A camera turntable's motor sits on a round plate below the bearing housing. Three of these parts join the two and keep the motor's pinion in mesh.

- Housing underside to plate: 50 mm, parallel.
- Post positions: three, evenly spaced on a 112 mm circle about the turning axis.
- Both housing and plate have 8 mm locating bores there, 3 mm deep or through. An M5 screw runs from below the plate, through each post, into the housing.
- A gear 74 mm across turns inside the circle; the assembly passes a 136 mm hole. Keep between radii of 40 and 66 mm.
- Tooth load: 83 N sideways on the plate, in either direction.
- Air up to 72 °C, magnetic field.

60 a year.

Gear mesh depends on where the plate sits, and a screw in a clearance hole can't locate it. So each post has a pilot at both ends, 7.95 mm across and 2.5 mm long, that fits the 8 mm bores without touching bottom.

I turn it from 12.7 mm 6061 bar, which is non-magnetic. On the 112 mm circle it spans radii of 49.7 to 62.4 mm, clear of gear and hole. A flat shoulder 2.1 mm wide, inside a 0.3 mm chamfer, surrounds each pilot and carries the clamping force. The shoulders are 50 mm apart, and both that length and their parallelism are held within 0.03 mm: three equal posts keep the plate from leaning.

The bore is 5.5 mm, drilled from both ends to the middle. A third of the tooth load on a 50 mm lever gives 1.4 N m and 7 MPa. Both ends are alike, so a post can't be fitted the wrong way round.

The part in CadQuery (millimetres):

```python
"""Pan post. Its pilots centre the motor's plate under the housing. The origin lies on the post's own axis, midway between its shoulders."""

import cadquery as cq

CLEAR = {3: 3.4, 4: 4.5, 5: 5.5, 6: 6.6, 8: 9, 10: 11}
PAN_POST_L = 50
PAN_POST_D, PAN_PILOT_D, PAN_PILOT_L = 12.7, 8, 2.5

pilots = (
    cq.Workplane("XY")
    .cylinder(PAN_POST_L + 2 * PAN_PILOT_L, PAN_PILOT_D / 2 - 0.025)
    .edges("%CIRCLE")
    .chamfer(0.4)
)

post = (
    cq.Workplane("XY")
    .cylinder(PAN_POST_L, PAN_POST_D / 2)
    .edges("%CIRCLE")
    .chamfer(0.3)
    .union(pilots)
    .faces(">Z")
    .workplane(origin=(0, 0, 0))
    .hole(CLEAR[5])
)

result = post
```
